- Locks a plug-in switch box to its live duct while the switch is ON, and lets go at OFF.
- Datum: hook's pivot axis, +z away from the duct; y = 0 at the inner face of the frame beside it.
- Pivot: fixed 8 mm pin.
- Drive: an 8 mm crank pin. It is 57.8 mm from the pivot at both ends of its travel, 21.5° each side of straight up, and 45 mm away midway. OFF is at -x.
- The box's outer back face is at z = -16. Its slot, 13 x 5 mm, is centred at x = 43.5, y = -5, over the duct's interlock slot.
- The duct's rim begins at y = -3; the hook must pass inboard of it.
- At OFF nothing may stand out of the box.
- A rotor part comes down to 61 mm above the pivot at x = 19, and to 63 mm straight above it.
- Load: the box's weight, 9.5 kg or 93 N, pulling it off the duct.
- Indoors; 1,500 a year.

The hook has to enter a small slot and then refuse to be pulled out. Its claw is an arc about the pivot, with a 46 mm radius, so it feeds through the 13 mm slot along its own curve. A pull on the box then acts through the pivot and can't turn the hook open.

Over the 43° swing the claw goes from 0.5 mm inside the back face to 27 mm beyond it.

The claw is 8 mm wide in 2.5 mm sheet. With 110 N at the tip (93 N / cos 32.5°), 29 mm off the line of its root, it bends at about 120 MPa, so S235 is enough.

The upper end is an open fork with an 8.7 mm slot. The crank pin comes 12.8 mm nearer the pivot midway, and the slot lets it slide.

The hook is laser cut, then joggled 3.5 mm on the brake. The joggle lets the body run beside the frame while the claw passes 0.7 mm inboard of the duct's rim.

CAD program (CadQuery, mm):

```python
"""Busway hook. Inside the box at OFF. At ON its claw curls 27 deep through the interlock slot in the duct's face, inboard of the rim.
Drawn midway between the two, arm straight up; y = 0 is the hook's own back face, which runs 0.2 off the frame."""

from math import atan2, cos, radians, sin, tan
import cadquery as cq

FRAME_T = 2.5
PLAY = 0.2
PIN_D = 8
SLOT_W = 8.7
CLAW_R, CLAW_W, HOOK_JOG = 46, 8, 3.5
HEEL_X = -94
AXIS = cq.Vector(HEEL_X, 0, 132)
SWING = 45
CRANK_R = 30
ANCHOR_DROP = 75
CRANK = AXIS - cq.Vector(sin(radians(SWING)), 0, cos(radians(SWING))) * CRANK_R
ANCHOR = AXIS - cq.Vector(0, 0, ANCHOR_DROP)
REACH = (CRANK - ANCHOR).Length
STROKE = REACH - ANCHOR_DROP + CRANK_R
DEPTH = FRAME_T + HOOK_JOG


def polar(r, angle):
    """A point at an angle clockwise from the sketch's up."""
    return r * sin(radians(angle)), r * cos(radians(angle))


def bent_sheet():
    """The jogged sheet, tall enough to hold the whole hook."""
    x1, x2, end = 17, 30, CLAW_R + CLAW_W
    mitre = FRAME_T / 2 * tan(atan2(HOOK_JOG, x2 - x1) / 2)
    back = [(-10, 0), (x1 + mitre, 0), (x2 + mitre, -HOOK_JOG), (end, -HOOK_JOG)]
    front = [(-10, -FRAME_T), (x1 - mitre, -FRAME_T), (x2 - mitre, -DEPTH), (end, -DEPTH)]
    sheet = (
        cq.Workplane("XY", origin=(0, 0, -2 * REACH))
        .polyline(back + front[::-1])
        .close()
        .extrude(4 * REACH)
    )
    for (x, y), r in (
        (back[1], 2 * FRAME_T),
        (front[1], FRAME_T),
        (back[2], FRAME_T),
        (front[2], 2 * FRAME_T),
    ):
        sheet = sheet.edges(cq.selectors.NearestToPointSelector((x, y, 0))).fillet(r)
    return sheet


arm = (
    cq.Workplane("XZ")
    .polyline([(-8, 0), (8, 0), (9, REACH + 3), (-9, REACH + 3)])
    .close()
    .extrude(DEPTH)
    .edges("|Y")
    .edges(">Z")
    .fillet(2)
)
boss = cq.Workplane("XZ").circle(9).extrude(DEPTH)
beam = (
    cq.Workplane("XZ")
    .polyline([(0, 2), (CLAW_R, 2), (CLAW_R - 1, 11), (0, 11)])
    .close()
    .extrude(DEPTH)
)
inner, outer = CLAW_R - CLAW_W / 2, CLAW_R + CLAW_W / 2
claw = (
    cq.Workplane("XZ")
    .moveTo(*polar(outer, 80))
    .threePointArc(polar(outer, 100), polar(outer, 126))
    .tangentArcPoint(polar(inner, 126), relative=False)
    .threePointArc(polar(inner, 100), polar(inner, 80))
    .tangentArcPoint(polar(outer, 80), relative=False)
    .close()
    .extrude(DEPTH)
)
pivot = cq.Workplane("XZ").circle((PIN_D + PLAY) / 2).extrude(DEPTH)
# a fork on the crank pin
fork = (
    cq.Workplane("XZ")
    .center(0, REACH)
    .slot2D(2 * STROKE + 1 + SLOT_W, SLOT_W, 90)
    .extrude(DEPTH)
)

result = (
    arm.union(boss)
    .union(beam)
    .union(claw)
    .cut(pivot)
    .cut(fork)
    .intersect(bent_sheet())
    .clean()
)
```
